This is the upper half of a mopping robot's slide-in water tank, closed below by a base plate at z = 5, on which a welding ridge 0.4 mm high runs under every wall; the whole holds at least 250 ml and keeps a pump 14.5 mm high dry. The pump draws its water through a rubber grommet in the wall behind it, at x = −8 and centred at z = 8.6. With y forward of the drive axle and z above the floor, it must fit under the chassis at z = 23.6, behind y = −44.6 and inside a radius of 165, and hang on four bushes at x = ±97, y = −68 and −88, with 8 mm necks and 12 mm heads between z = 20.1 and 21.3, sliding off rearward. Two spring contacts at (±24, −99) press down with 3 N each and need 0.8 mm of stroke, and two 5 mm balls at (±112, −79), centred at z = 24.7 and sprung with 6.5 N, must hold it home; it is filled by hand, and 60,000 are made a year.

The water level should show, so the half is a translucent ABS moulding with 1.8 mm outer walls; the inner ones taper from 1.6 mm at the roof to 1.2 mm at the base.

The roof lies at z = 23.2, 0.4 mm under the chassis. Two slots, 8.3 mm wide and open at the front, pass the bushes' necks, and the roof hangs on their heads. Under each slot a walled channel keeps the water away, and a third dry room, 72 mm wide, houses the pump. All these walls end in one plane, so a single weld to the base seals them, but for a notch in the pump room's rear wall, 8 mm wide and up to z = 12.2, which the pump's grommet must fill.

Two seats carry contacts flush with the roof. Ramps at the front edge press the spring contacts in as the tank slides home.

The balls click into dimples with 35° flanks. Pulling the tank out takes at least 2 × 6.5 N × tan 35° = 9 N: firm on the move, easy by hand.

A 12 mm filling hole lies at the rear, in a recess for its plug, and two small breather holes let air in as the water leaves. About 290 ml fit inside. The pad under the plug's recess is trimmed to end inside the rear wall, 44.1 mm from the bulge's centre. Its full corners would reach 44.8 mm, where the wall's drafted outer face lies at 44.6 mm, and the 0.2 mm that poked through would be an undercut in the mould.

CAD program (CadQuery, mm):

```python
"""Tank."""

import math
import cadquery as cq

R = 165
DRAFT = 1
SHUT_OFF = 3  # lean of the edges along which a mould's halves shut on each other
SIDES = (1, -1)  # right, left
GUIDE_D = 8
TANK_R, TANK_Y, TANK_FRONT, TANK_CORNER, TANK_WALL = 176, 25, -45.4, 14, 1.8
BULGE_R, BULGE_Y = 45, -119.5
TANK_Z = (5, 23.2)
WELD_H = 0.4
PIN_PRESSED = 0.8
CONTACT_HEAD = 0.8
FILL_Y, FILL_D, TAB, BREATHER = -150, 12, (34, 17), (62, -132)
STUD_X, STUD_Y, PUMP_ROOM, CONTACT = 97, (-68, -88), (36, -104), (24, -99)
DETENT, BALL_D, BALL_Z, DIMPLE_ANGLE = (112, -79), 5, 24.7, 35
PUMP_AT = (-8, -88)
PUMP_INLET_Z = 8.6


def level(z):
    return cq.Workplane("XY", origin=(0, 0, z))


def both(*points):
    """Each point on the right and on the left."""
    return [(s * p[0], *p[1:]) for p in points for s in SIDES]


def pad(outline, centre, z0, z1, draft=0):
    """Extrudes a sketch from z0 to z1; with draft it narrows toward z1."""
    plane = cq.Plane((*centre, z0), (1, 0, 0), (0, 0, 1 if z1 > z0 else -1))
    return cq.Workplane(plane).placeSketch(outline).extrude(abs(z1 - z0), taper=draft)


def block(x0, x1, y0, y1, z0, z1, draft=0):
    outline = cq.Sketch().rect(x1 - x0, y1 - y0)
    return pad(outline, ((x0 + x1) / 2, (y0 + y1) / 2), z0, z1, draft)


def cone(r, centre, z0, z1, draft):
    """A round pad of radius r at z0, which narrows toward z1."""
    height = abs(z1 - z0)
    return cq.Workplane(
        obj=cq.Solid.makeCone(
            r,
            r - height * math.tan(math.radians(draft)),
            height,
            cq.Vector(*centre, z0),
            cq.Vector(0, 0, 1 if z1 > z0 else -1),
        )
    )


def inside_corners(part):
    """The edges along which two faces meet in a sharp inside corner."""
    solid = part.solids().val()

    def is_inside_corner(edge):
        faces = edge.ancestors(solid, "Face").Faces()
        if len(faces) != 2:
            return False
        middle = edge.positionAt(0.5)
        a, b = [face.normalAt(middle) for face in faces]
        return math.degrees(a.getAngle(b)) > 30 and solid.isInside(middle + (a - b) * 0.05)

    return part.edges().filter(is_inside_corner)


def spin(section, centres):
    """Revolves a section, given as (radius, z) corners, about z at each of the centres."""
    solid = cq.Workplane("XZ").polyline(section).close().revolve(360, (0, 0), (0, 1)).val()
    return cq.Workplane("XY").pushPoints(centres).eachpoint(lambda loc: solid.moved(loc))


def tank_segment(t=0):
    """The tank's segment, t inside its outline."""
    back, front = -R, TANK_FRONT - t
    return (
        cq.Sketch()
        .push([(0, (back + front) / 2)])
        .rect(2 * R, front - back)
        .push([(0, TANK_Y)])
        .circle(TANK_R - t, mode="i")
        .reset()
        .vertices(">Y")
        .fillet(TANK_CORNER - t)
        .reset()
    )


def tank_body(t=0):
    segment = pad(tank_segment(t), (0, 0), TANK_Z[0], TANK_Z[1] - t, 1.5)
    bulge = cone(BULGE_R - t, (0, BULGE_Y), TANK_Z[0], TANK_Z[1] - t, 1.5)
    if not t:
        segment = segment.faces(">Z").edges().fillet(1)
        bulge = bulge.faces(">Z").edges().fillet(1)
    return segment.union(bulge)


def tab_outline(grow=0):
    return (
        cq.Sketch()
        .rect(TAB[0] + 2 * grow, TAB[1] + 2 * grow)
        .vertices()
        .fillet(TAB[1] / 2 - 2.5 + grow)
        .reset()
    )


low, top = TANK_Z
roof, front = top - TANK_WALL, TANK_FRONT - TANK_WALL / 2

tank = tank_body().cut(tank_body(TANK_WALL))

# dry room for the pump
tank = tank.union(block(-PUMP_ROOM[0], PUMP_ROOM[0], PUMP_ROOM[1], front, roof, low, 0.6))
tank = tank.cut(
    block(
        1.4 - PUMP_ROOM[0],
        PUMP_ROOM[0] - 1.4,
        PUMP_ROOM[1] + 1.4,
        TANK_FRONT - TANK_WALL - 0.1,
        low,
        roof,
        0.6,
    )
)

# dry channels whose slotted roofs hang on the guide bushes
for side in SIDES:
    x = side * STUD_X
    tank = tank.union(block(x - 8.6, x + 8.6, STUD_Y[1] - 8.6, front, roof, low, 0.6))
    tank = tank.cut(block(x - 7.2, x + 7.2, STUD_Y[1] - 7.2, TANK_FRONT + 2, low, roof, 0.6))

tank = inside_corners(tank).fillet(TANK_WALL / 2)

tank = tank.cut(
    pad(cq.Sketch().rect(8, 6), (PUMP_AT[0], PUMP_ROOM[1]), low, 2 * PUMP_INLET_Z - low, DRAFT)
)

# what is cut off the front round the mouth of each channel, seen from the side
mouth = [
    (TANK_FRONT, low),
    (0, low),
    (0, top),
    (TANK_FRONT - (top - low) * math.tan(math.radians(SHUT_OFF)), top),
]
slot_end = STUD_Y[1] + 0.15
slot_w = GUIDE_D + 0.3
for side in SIDES:
    x = side * STUD_X
    tank = tank.cut(
        cq.Workplane("YZ", origin=(x, 0, 0)).polyline(mouth).close().extrude(8.6, both=True)
    )
    tank = tank.cut(
        level(roof - 1)
        .center(x, (slot_end + TANK_FRONT) / 2)
        .slot2D(TANK_FRONT - slot_end + slot_w, slot_w, 90)
        .extrude(top - roof + 1)
    )

# the contacts lie flush with the roof
for centre in both(CONTACT):
    tank = tank.union(cone(4, centre, roof, roof - 2.6, DRAFT))
tank = tank.cut(
    spin(
        [
            (0, roof - 3),
            (1.23, roof - 3),
            (1.23, top - CONTACT_HEAD),
            (2.6, top - CONTACT_HEAD),
            (2.6, top),
            (0, top),
        ],
        both(CONTACT),
    )
)

# ramps that push the spring pins in
for side in SIDES:
    tank = tank.cut(
        cq.Workplane("YZ", origin=(side * CONTACT[0], TANK_FRONT, 0))
        .polyline([(1, top - PIN_PRESSED - 0.4), (1, top), (-6, top)])
        .close()
        .extrude(3, both=True)
    )

# dimples, into which the ball plungers click
slope = math.radians(DIMPLE_ANGLE)
apex = BALL_Z - BALL_D / 2 / math.cos(slope)
dimple_z = apex + 0.5 * math.tan(slope)
for centre in both(DETENT):
    tank = tank.union(cone(4, centre, roof, roof - 1.2, DRAFT))
tank = tank.cut(
    spin(
        [(0, dimple_z), (0.5, dimple_z), ((top - apex) / math.tan(slope), top), (0, top)],
        both(DETENT),
    )
)

# pad under the plug's recess, trimmed to end inside the outer wall
tank = tank.union(
    pad(tab_outline(4), (0, FILL_Y), roof, roof - 2, DRAFT).intersect(
        level(low).center(0, BULGE_Y).circle(BULGE_R - TANK_WALL / 2).extrude(top - low)
    )
)
tank = tank.cut(pad(tab_outline(2.4), (0, FILL_Y), top, top - 2, 10))
tank = tank.cut(level(roof - 2).center(0, FILL_Y).circle(FILL_D / 2).extrude(top - roof + 2))

tank = tank.cut(
    spin(
        [(0, roof), (0.6, roof), (0.6, top - 0.7), (2, top - 0.7), (2.6, top), (0, top)],
        both(BREATHER),
    )
)

# the walls stand on the base's energy director
tank = tank.cut(block(-R, R, -R - 5, 0, low, low + WELD_H))

result = tank
```
